A chemical cabinet has two pump rooms, each with a service opening in the rear panel. This part covers one opening; the cabinet needs two. Positions count from the opening's centre.

- Opening: 480 x 360 mm, corner radius 12 mm.
- Panel: flat, with ten M5 threads: at x = ±83.3 and ±250 mm on the lines y = ±190 mm, and at x = ±250 mm on y = 0.
- Between panel and part lies a foam gasket, held to 3 mm by a 10 mm round spacer at each thread.
- Room: a wall's edge stands proud 272 mm to one side, and the next hatch's half begins 285 mm to the other. A pipe stub passes 211 mm below the centre.
- Suction inside: at most 250 Pa.
- It must open only with a tool, since no sensor watches it.
- Acid fumes and possible splashes inside, 15 to 40 °C.
- 50 a year.

I lay a flat plate over the opening instead of setting one into it. The panel then needs no stop frame, and the whole opening stays free for lifting a pump out.

The plate is 520 x 400 mm, so it laps the opening by 20 mm all round. The screws run along the middle of that lap, with 10 mm of plate outside them and foam on both sides. It ends 12 mm short of the wall's edge and 11 mm above the pipe stub.

Ten plain 6 mm holes give each M5 screw 0.5 mm of play all round, so that all ten find their threads. Suction helps the seal: 250 Pa x 0.173 m² = 43 N, pulling the plate inward.

The material is 10 mm PP sheet, which withstands the fumes and is routed, holes included, in one setting. At 52 x 40 x 1 cm x 0.91 g/cm³ = 1.9 kg, one person can hold it while starting the screws.

The part in build123d (millimetres):

```python
"""Pump hatch."""

from math import ceil
from build123d import *

WALL = 10
DOOR_GAP = 2
DOOR_R = 12
RIM_PITCH = 210
HATCH_LAP = 22
PUMP_HATCH = (480, 360)
CUT = Mode.SUBTRACT


def span(x0, x1, y0, y1, radius=0, mode=Mode.ADD):
    """A rectangle by its edges, in the open sketch."""
    with Locations(((x0 + x1) / 2, (y0 + y1) / 2)):
        if radius:
            RectangleRounded(x1 - x0, y1 - y0, radius, mode=mode)
        else:
            Rectangle(x1 - x0, y1 - y0, mode=mode)


def holes(d, points):
    """Round holes in the open sketch."""
    with Locations(*points):
        Circle(d / 2, mode=CUT)


def grown(opening, by):
    return (opening[0] - by, opening[1] + by, opening[2] - by, opening[3] + by)


def centred(size, x=0, y=0):
    return (x - size[0] / 2, x + size[0] / 2, y - size[1] / 2, y + size[1] / 2)


def rim_screws(opening):
    """Screws round a clear opening: at the corners, and evenly along the sides."""
    x0, x1, y0, y1 = grown(opening, 10)
    across, up = [[a + k * (b - a) / n for k in range(n + 1)] for a, b in ((x0, x1), (y0, y1)) for n in [ceil((b - a) / RIM_PITCH)]]
    return [(x, y) for x in across for y in (y0, y1)] + [(x, y) for x in (x0, x1) for y in up[1:-1]]


clear = centred(PUMP_HATCH)

with BuildPart() as cover:
    with BuildSketch():
        span(*grown(clear, HATCH_LAP - DOOR_GAP), DOOR_R - DOOR_GAP)
        holes(6, rim_screws(clear))
    extrude(amount=WALL)

result = cover.part
```
